Two reed switches on a slide's fixed body must sense a frame that moves 25 mm each way from the middle. This bar carries the magnet between them. Datum: the middle of the bar's rear face; x along the stroke, y to the rear, z up.

- It bolts to the front faces of two end plates, which span x ±129 to ±142, with M3 × 12 cap screws at x ±138, z 0. The plates' threads are 6 mm deep.
- Steel rods fix the plates' distance; -10 to 60 °C.
- Magnet: 8 × 4 × 3 mm, glued, at x 0, y -9.25, close under the switches.
- The fixed switch rail's underside lies at z 4.5; keep 1 mm clear.
- Screw heads must not stand out beyond the bar's front.
- 1,200 a year.

Steel would draw off the magnet's field, so the bar is aluminium, 6063-T6, sawn from flat stock, milled and anodised.

It is 284 mm long, flush with the plates' outer faces, and 7 mm high, which puts its top at z 3.5, 1 mm under the rail. A depth of 13 mm brings it out beneath the switches.

The magnet lies in a slot 12.5 × 4.2 mm, open at the top and 3.2 mm deep. That sinks it 0.2 mm, where nothing can knock it, and the slot's spare length holds glue.

At each end a notch 10 mm long and 5.5 mm deep takes the screw head. It leaves 7.5 mm under the head, so the screw reaches 4.5 mm into the plate. The holes are 3.6 mm: aluminium grows more than the steel rods, about 0.12 mm over this length for 40 °C, and the frame has its own length error.

CAD program (OpenSCAD, mm):

```openscad
// Magnet bar. The origin is the middle of the face that lies on the plates.

$fn = 96;
eps = 0.01;

BODY_W = 78;
PLATE_T = 13;
PLATE_W = 84;
PLATE_SPAN = 258;
ROD_L = PLATE_SPAN + 2 * PLATE_T;
BAR_W = 13;
BAR_H = 7;
BAR_SCREW_X = 9;
BAR_NOTCH_L = 10;
BAR_NOTCH_W = 5.5;
BAR_HOLE_D = 3.6;  // ISO 273 coarse: takes up the frame's length tolerance and the bar's growth in heat
POCKET_L = 12.5;
POCKET_W = 4.2;
POCKET_DEPTH = 3.2;
RAIL_W = 8.5;
BLOCK_T = 8;
BAR_Y = -PLATE_W / 2;
RAIL_Y = -BODY_W / 2 - BLOCK_T;
GROOVE_Y = RAIL_Y - RAIL_W / 2;
SIDES = [-1, 1];

module slot(length, width) {
    hull()
        for (s = SIDES)
            translate([s * (length - width) / 2, 0])
                circle(d = width);
}

module bar() {
    difference() {
        translate([-ROD_L / 2, -BAR_W, -BAR_H / 2])
            cube([ROD_L, BAR_W, BAR_H]);

        for (s = SIDES) {
            // notch, centred on the bar's corner
            translate([s * ROD_L / 2, -BAR_W, 0])
                cube([2 * BAR_NOTCH_L, 2 * BAR_NOTCH_W, BAR_H + 2 * eps], center = true);

            // screw hole
            translate([s * (PLATE_SPAN / 2 + BAR_SCREW_X), BAR_NOTCH_W - BAR_W - eps, 0])
                rotate([-90, 0, 0])
                    cylinder(d = BAR_HOLE_D, h = BAR_W);
        }

        // magnet pocket
        translate([0, GROOVE_Y - BAR_Y, BAR_H / 2 - POCKET_DEPTH])
            linear_extrude(POCKET_DEPTH + eps)
                slot(POCKET_L, POCKET_W);
    }
}

bar();
```
